One piece must hold all the optics in line at 15 to 30 °C. Datum: middle of its underside, x with the light, z up, mm.

- Housing: flat floor, 129 x 75 with 8.5 corners; M3 threads at (55, ±28), (-55, 0).
- Glass cube 25, centre (45, 0), bottom z = 7.5. Behind it a plate 25 x 25 x 2 at x = 59.5, turned 2 degrees, bottom z = 5.5.
- Prism row 6 x 6, x = 14 to 32, axis y = -6, z = 14. Its first prism takes the light in at y = -29 and reaches to y = -32.
- Collimator, x = -24 to -2, then two rings, x = -2 to 12: all 9.97 diameter, axis y = -29.8, z = 14. Each is turned when setting, then locked. The rings have 1.5 mm pin holes at x = 3.3 and 6.7.
- Receiver block: front y = 15, foot z = 5, M3 at (12, 19.5), (27, 19.5).
- Fibre loop, 32 radius, round (-31.5, 4).

Glass weighs 60 g. 150 a year.

Alignment depends on every seat sharing one zero, so plinths, stops and collimator boss are milled from one piece of 6061-T6, anodised black against stray light.

It stands on three 10 mm pads, 0.5 mm high, round its countersunk screws, so tightening can't warp it. The deck is at z = 5 and leaves the fibre loop free.

The prisms' plinth rises to z = 11 and its end face is the cube's fence. A second stop at y = 12.5 fixes the cube sideways. Glass lies dry, each block held by a 10 mm epoxy well, 0.3 mm deep and vented, since aluminium grows more than glass. The thin plate stands in a 2.1 mm slot cut at 2 degrees.

The boss has one 10 mm bore for collimator and rings, with three M3 set screws from above. A 5 mm slot lets a pin turn the rings. Under the collimator a 6 mm slot opens the bore, so the screw presses it on two edges, as in a vee.

The model, in FreeCAD:

```python
"""Carrier."""

import FreeCAD as App
import Part
from FreeCAD import Vector

BOND = 0.05  # glue line, on each side of the thin plate
CLEAR = {2: 2.4, 3: 3.4, 4: 4.5, 6: 6.6}
COUNTERSINK = {2: 4.5, 3: 6.8}
SPACING, BEAM_Z = 12, 46
LOW_Z = BEAM_Z - SPACING / 2
BASE_T = 9
GAP, TILT_T = 3, 7
TILT_Z = BASE_T + GAP
HEAD_Z = TILT_Z + TILT_T
FLOOR = 7
CARRIER_L, CARRIER_W, CARRIER_T, CARRIER_R, FOOT_D, FOOT_H = 126, 73, 5, 8, 10, 0.5
CARRIER_SCREWS = [(55, -28), (55, 28), (-55, 0)]
CARRIER_Z = HEAD_Z + FLOOR
DECK_Z = CARRIER_Z + CARRIER_T
RHOMBOID, WALK = 23, 0.8  # the fibre's 8 degree end face puts the beam WALK beside the collimator's axis
PRISM, PRISM_X = 6, 14  # the three prisms are cemented in a row
CUBE = 25
CUBE_X = 45
WAVE_T = 2
WAVE_X, WAVE_TURN, WAVE_SUNK = 59.5, 2, 2
CUBE_Z, PRISM_Z = BEAM_Z - CUBE / 2, LOW_Z - PRISM / 2
ARM_PLATE = App.Placement(Vector(WAVE_X, 0, CUBE_Z - WAVE_SUNK), App.Rotation(Vector(0, 0, 1), WAVE_TURN))
FENCE_Y, PLINTH_GAP, SIDE_STOP = 15, 5, 8
PLINTHS = [(PRISM_X, CUBE_X - CUBE / 2, -CUBE / 2, PRISM_Z),  # from x, to x, from y, top
           (CUBE_X - CUBE / 2 + PLINTH_GAP, CARRIER_L / 2, -CUBE / 2, CUBE_Z),
           (CUBE_X, CUBE_X + SIDE_STOP, CUBE / 2, PRISM_Z)]
GLUE_WELLS = [(PRISM_X + 1.5 * PRISM, -SPACING / 2, PRISM_Z), (CUBE_X, 0, CUBE_Z)]
GLUE_D, GLUE_DEEP, GLUE_VENT = 10, 0.3, 2.5
SLEEVE_D = 10
BOSS_X, BOSS_L, BOSS_W, BOSS_Z, BOSS_BORE_L, BOSS_EXIT, BOSS_SLOT = -13, 26.5, 13.5, 50, 25, 7, 5
RING_L = 7
SLEEVE_Y, RINGS_X = -SPACING / 2 - RHOMBOID - WALK, BOSS_X + BOSS_BORE_L - RING_L
SET_SCREWS = [(RINGS_X + x, SLEEVE_Y) for x in (5, -5, -12.5)]
SLEEVE_BED = (17, 6)  # a slot under the sleeve: its screw presses it on two edges, as into a vee
BLOCK_T = 9
BLOCK_SCREWS = [(CUBE_X + x, FENCE_Y + BLOCK_T / 2) for x in (-33, -18)]  # from above, so that the receiver block lifts out


def slot(length, width, height, x, y):
    """An upright slot with round ends, centred at x, y, from z = 0."""
    r = width / 2
    a = length / 2 - r
    edges = [
        Part.LineSegment(Vector(x - a, y - r, 0), Vector(x + a, y - r, 0)).toShape(),
        Part.Arc(Vector(x + a, y - r, 0), Vector(x + a + r, y, 0), Vector(x + a, y + r, 0)).toShape(),
        Part.LineSegment(Vector(x + a, y + r, 0), Vector(x - a, y + r, 0)).toShape(),
        Part.Arc(Vector(x - a, y + r, 0), Vector(x - a - r, y, 0), Vector(x - a, y - r, 0)).toShape(),
    ]
    return Part.Face(Part.Wire(edges)).extrude(Vector(0, 0, height))


plate = Part.makeBox(CARRIER_L, CARRIER_W, CARRIER_T - FOOT_H, Vector(-CARRIER_L / 2, -CARRIER_W / 2, FOOT_H))
plate = plate.makeFillet(CARRIER_R, [e for e in plate.Edges if e.BoundBox.ZLength > 1])

added = [Part.makeCylinder(FOOT_D / 2, FOOT_H, Vector(x, y, 0)) for x, y in CARRIER_SCREWS]
for start, end, near, top in PLINTHS:
    added.append(Part.makeBox(end - start, FENCE_Y - near, top - DECK_Z, Vector(start, near, CARRIER_T)))
added.append(Part.makeBox(BOSS_L, BOSS_W, BOSS_Z - DECK_Z, Vector(BOSS_X, -CARRIER_W / 2, CARRIER_T)))
carrier = plate.multiFuse(added).removeSplitter()

cuts = []
for x, y, z in GLUE_WELLS:
    top = z - CARRIER_Z
    cuts.append(Part.makeCylinder(GLUE_VENT / 2, top, Vector(x, y, 0)))
    cuts.append(Part.makeCylinder(GLUE_D / 2, GLUE_DEEP, Vector(x, y, top - GLUE_DEEP)))

wave_w = WAVE_T + 2 * BOND
wave = Part.makeBox(wave_w, CARRIER_W, CUBE, Vector(-wave_w / 2, -CARRIER_W / 2, 0))
wave_place = App.Placement(Vector(0, 0, -CARRIER_Z), App.Rotation()) * ARM_PLATE
cuts.append(wave.transformed(wave_place.toMatrix()))

sleeve = Vector(BOSS_X, SLEEVE_Y, LOW_Z - CARRIER_Z)
cuts.append(Part.makeCylinder(BOSS_EXIT / 2, BOSS_L, sleeve, Vector(1, 0, 0)))
cuts.append(Part.makeCylinder(SLEEVE_D / 2, BOSS_BORE_L, sleeve, Vector(1, 0, 0)))
cuts.append(Part.makeBox(BOSS_SLOT, 2 * BOSS_W, BOSS_Z - LOW_Z,
                         Vector(RINGS_X - BOSS_SLOT / 2, SLEEVE_Y - BOSS_W, LOW_Z - CARRIER_Z)))
cuts.append(slot(*SLEEVE_BED, PRISM_Z - CARRIER_Z, *SET_SCREWS[-1]))
for x, y in SET_SCREWS:
    cuts.append(Part.makeCylinder(3 / 2, BOSS_Z - LOW_Z, Vector(x, y, LOW_Z - CARRIER_Z)))

sink_deep = (COUNTERSINK[3] - CLEAR[3]) / 2  # 90 degrees
for x, y in CARRIER_SCREWS:
    cuts.append(Part.makeCylinder(CLEAR[3] / 2, CARRIER_T, Vector(x, y, 0)))
    cuts.append(Part.makeCone(CLEAR[3] / 2, COUNTERSINK[3] / 2, sink_deep, Vector(x, y, CARRIER_T - sink_deep)))
for x, y in BLOCK_SCREWS:
    cuts.append(Part.makeCylinder(3 / 2, CARRIER_T, Vector(x, y, 0)))

for tool in cuts:
    carrier = carrier.cut(tool)

result = carrier.removeSplitter()
Part.show(result)
```
